- Carries the magnetic flux of a relay coil and attracts a hinged armature.
- Datum: front face of the steel yoke, x forward along the coil's axis.
- Yoke: 1.5 mm plate behind the datum, with a round hole that can be cut to suit. Behind it 0.7 mm is free, 4.2 mm wide.
- Plastic bobbin from x = 0.7 to 14.55, bore 4.6 mm, opening to 4.72 mm at both ends. The core must clamp it, and a 0.7 mm plastic plate behind it, against the yoke.
- The closed armature's plane is at x = 15.4. A pip on it stands 0.05 mm proud and must meet the core's end.
- With the armature open, the mean gap is 0.54 mm. The pull must then reach 0.9 N with 120 ampere-turns.
- The armature must release when the current stops.
- Needed: 1,000,000 a year.

The pull sets the front end. At 120 ampere-turns the 0.54 mm gap sees 0.28 T, so force grows with pole area. A plain 4.5 mm end would pull only 0.5 N; a head 7.5 mm across gives 0.28² × 44 mm² / 2µ₀ = 1.4 N.

The shank is 4.5 mm, to slide through the bobbin. It carries the same flux at about 0.8 T.

Low-carbon steel C10C suits cold heading, which upsets the 0.8 mm thick head from the shank without waste. Annealing afterwards removes the cold work, so that little magnetism stays to hold the armature. Zinc plating protects it.

The head's underside lies at 14.55 mm and clamps the bobbin. Its face is at 15.35 mm, where the pip lands. At the rear a 3.2 mm tail passes through the yoke, and the step beside it seats on the plate. The tail is riveted over to 4 mm across and 0.4 mm high, inside the free space.

The part in build123d (millimetres):

```python
"""Core, drawn with its tail riveted.

Its axis is z here, the brief's x, and z = 0 is the yoke's front face.
YOKE_X and PIVOT_X are counted from the relay's middle instead.
"""

from build123d import *

YOKE_X = -12.2
YOKE_T = 1.5
YOKE_FACE = YOKE_X + YOKE_T
PIVOT_X = 4.7
TAIL_D, CORE_D, POLE_D, POLE_T = 3.2, 4.5, 7.5, 0.8
RIVET_D, RIVET_T, DIMPLE_D = 4, 0.4, 1.4
RESIDUAL = 0.05


def profile(corners):
    """A face from corners (u, v, radius)."""
    with BuildSketch() as sketch:
        Polygon(*[corner[:2] for corner in corners], align=None)
        for u, v, radius in corners:
            if radius:
                fillet(sketch.vertices().sort_by_distance((u, v, 0))[0], radius)
    return sketch.sketch


def turned(corners):
    """A round piece about z, from the corners (r, z, radius) of its half section."""
    with BuildPart() as piece:
        with BuildSketch(Plane.XZ):
            add(profile(corners))
        revolve(axis=Axis.Z)
    return piece.part


CORE_L = PIVOT_X - RESIDUAL - YOKE_FACE
CORE_BODY = [(TAIL_D / 2, 0, 0), (CORE_D / 2, 0, 0), (CORE_D / 2, CORE_L - POLE_T, 0.2),
             (POLE_D / 2, CORE_L - POLE_T, 0.2), (POLE_D / 2, CORE_L, 0.2), (0, CORE_L, 0)]

end = -YOKE_T - RIVET_T

result = turned([(0, end + 0.15, 0), (DIMPLE_D / 2, end, 0), (RIVET_D / 2, end, 0.25), (RIVET_D / 2, -YOKE_T, 0),
               (TAIL_D / 2, -YOKE_T, 0), *CORE_BODY])
```
